Halfway along a crawler's upper track run, a pair of rollers holds up the belt. Their axle passes through a fixed sleeve, and two upright supports carry this sleeve above a flat-topped beam 80 mm wide. This is one such support; 96 are needed a year.

The sleeve's axis lies 63 mm above the beam. The sleeve is 36 mm in diameter where it is held, with a shoulder 22 mm from the beam's centre plane, and the roller's hub begins at 38 mm. The belt's inner lugs pass 58 mm above the axis. Supports are welded to beam and sleeve. The belt rests on the rollers with some 200 N; allow 2 kN in any direction for bounce and side knocks. Mud and snow get everywhere.

Between the sleeve's shoulder and the turning hub there are 16 mm, so a plate on edge fits and a thick block does not. I cut it by laser from 8 mm 5052-H32 sheet, which leaves 8 mm to the hub.

A 2 kN side knock at the axis puts 126 N m on the pair. With the plates 52 mm apart, that is 2.4 kN up in one and down in the other: 3 MPa over a foot 100 × 8 mm. Bending across each plate, 1 kN × 63 / 2 = 32 N m, adds 30. The long foot also steadies the support lengthwise.

From the foot, straight edges run tangent into a 30 mm radius round the sleeve. That keeps 28 mm from the passing lugs. The hole is 36.3 mm, enough play for a laser-cut edge to slip over the sleeve before welding.

CAD program (build123d, mm):

```python
"""Carrier cheek: one support, drawn lying flat.

The origin is on the sleeve's axis, +Y is up from the beam, and Z runs through the plate's thickness.
CARRIER_Z and BEAM_TOP are heights above the ground.
"""

import math
from build123d import *

CARRIER_Z = 333
SLEEVE_D = 36
BEAM_TOP = 270
PLATE_T = 8
CHEEK_R = 30
CARRIER_FOOT = 100
WELD_PLAY = 0.3  # of a laser-cut seat on what is welded into it
CHEEK_HOLE = SLEEVE_D + WELD_PLAY


def polar(radius, angles):
    return [(radius * math.cos(math.radians(a)), radius * math.sin(math.radians(a))) for a in angles]


drop = CARRIER_Z - BEAM_TOP
lean = math.degrees(math.acos(CHEEK_R / math.hypot(CARRIER_FOOT / 2, drop)) - math.atan2(drop, CARRIER_FOOT / 2))
with BuildPart() as cheek:
    with BuildSketch():
        Circle(CHEEK_R)
        Polygon((-CARRIER_FOOT / 2, -drop), (CARRIER_FOOT / 2, -drop), *polar(CHEEK_R, (lean, 180 - lean)), align=None)
        Circle(CHEEK_HOLE / 2, mode=Mode.SUBTRACT)
    extrude(amount=PLATE_T)

result = cheek.part
```
